Design the moving block that carries one driven wheel of an indoor robot. The origin is on the wheel axle, midway between two vertical 16 mm rods at y = ±45; x points outboard.

Each rod runs in a ball bush 28 mm across and 70 mm long. Spring seats with 27.9 mm spigots, 2 mm deep, plug in above the bushes and rest on a top face at z = 57. The underside meets rubber stops, so it must lie at z = −18. The axle enters along x: a 16 mm shank with a flat 7 mm above centre and a shoulder at x = 24. A clamp plate, 40 × 48 mm and centred at x = 4, presses on the flat with four M6 screws at ±10.5 and ±14.5 mm.

Stay within y = ±67 and between x = −24 and 29. On a sill the tyre carries 460 N, 59.5 mm outboard, and the motor reacts with up to 9 N m. 2,000 a year.

The bush bores must be parallel to each other and square to the axle, so I want them all in one solid piece. It is milled from 6061-T6 and anodised. At 2,000 a year this avoids casting tools, and the accurate faces would need machining anyway.

The block is 125 × 42 × 75 mm. The bush bores go in from the top, 72.2 mm deep, and stop on a thin floor with an 18 mm hole for the rod. That takes the bush and the seat's spigot. Below the bores' lead-in, the thinnest wall is 3.5 mm. The overhung tyre tilts each bush with 460 × 0.0595 / 2 = 13.7 N m, which the full 70 mm of bore supports.

A 54 mm wide gap between the bores lets the clamp drop in from above. The axle lies in a half-round groove of 16 mm. The gap's floor is at z = 6.5, so the flat stands 0.5 mm proud and the clamp bears on the axle, not the block. The M6 threads are 12 mm deep, two diameters, because they are in aluminium.

CAD program (FreeCAD, mm):

```python
"""Carriage. The origin lies on the axle, between the rods."""

import math
import FreeCAD as App
import Part
from FreeCAD import Vector

PITCH = {3: 0.5, 4: 0.7, 5: 0.8, 6: 1.0, 10: 1.5}  # ISO 261 coarse threads


def four(x, y):
    return [(x, -y), (x, y), (-x, y), (-x, -y)]


AXLE_Z = 70
DROP = 10
HAT_T = 4
HAT_LOW = 33
ROD_D = 16
ROD_Y = 45
ROD_Z = HAT_LOW + HAT_T
REBOUND_T = 5
BLOCK_IN, BLOCK_OUT, BLOCK_L, BLOCK_H, SADDLE_W = 18, 24, 125, 75, 54  # carriage
BLOCK_Z = ROD_Z + REBOUND_T + DROP
BUSH_D, BUSH_L = 28, 70  # LM16LUU ball bush: loaded on a sill, the overhung wheel tilts each with 13.7 N m of the 19 that it bears
SEAT_T = 2
BUSH_DEPTH = BUSH_L + SEAT_T + 0.2
CLAMP_X = 4
CLAMP_HOLES = four(10.5, 14.5)
SHANK_D, SHANK_FLAT, CLAMP_GAP, CLAMP_THREAD = 16, 7, 0.5, 12


def turned(*profile):
    """Half section (radius, z) of a round piece."""
    points = [Vector(r, 0, z) for r, z in profile]
    return Part.Face(Part.makePolygon(points + points[:1]))


def tap_drill_depth(m, depth):
    return depth + 3 * PITCH[m]


def tapped(m, depth):
    """The room of a blind tapped hole that runs down from z = 0."""
    r, deep = (m - PITCH[m]) / 2, tap_drill_depth(m, depth)
    section = turned((0, 0), (m / 2, 0), (m / 2, -depth), (r, -depth), (r, -deep), (0, -deep - r * math.tan(math.radians(20))))
    return section.revolve(Vector(0, 0, 0), Vector(0, 0, 1), 360)


low, saddle = BLOCK_Z - AXLE_Z, SHANK_FLAT - CLAMP_GAP
top = low + BLOCK_H
shank_r = SHANK_D / 2

half = [(shank_r, 0), (shank_r, saddle), (SADDLE_W / 2, saddle), (SADDLE_W / 2, top), (BLOCK_L / 2, top), (BLOCK_L / 2, low)]
outline = [Vector(-BLOCK_IN, y, z) for y, z in half + [(-y, z) for y, z in reversed(half)]]
shank_seat = Part.Arc(outline[-1], Vector(-BLOCK_IN, 0, -shank_r), outline[0]).toShape()
profile = Part.Wire(Part.makePolygon(outline).Edges + [shank_seat])
block = Part.Face(profile).extrude(Vector(BLOCK_IN + BLOCK_OUT, 0, 0))

bush_r, rod_r = BUSH_D / 2, ROD_D / 2 + 1
bush_room = turned(
    (0, 0), (bush_r + 0.4, 0), (bush_r, -0.4), (bush_r, -BUSH_DEPTH), (rod_r, -BUSH_DEPTH), (rod_r, -BLOCK_H - 1), (0, -BLOCK_H - 1)
).revolve(Vector(0, 0, 0), Vector(0, 0, 1), 360)
for y in (-ROD_Y, ROD_Y):
    block = block.cut(bush_room.translated(Vector(0, y, top)))

clamp_hole = tapped(6, CLAMP_THREAD)
for x, y in CLAMP_HOLES:
    block = block.cut(clamp_hole.translated(Vector(CLAMP_X + x, y, saddle)))

result = block
Part.show(result)
```
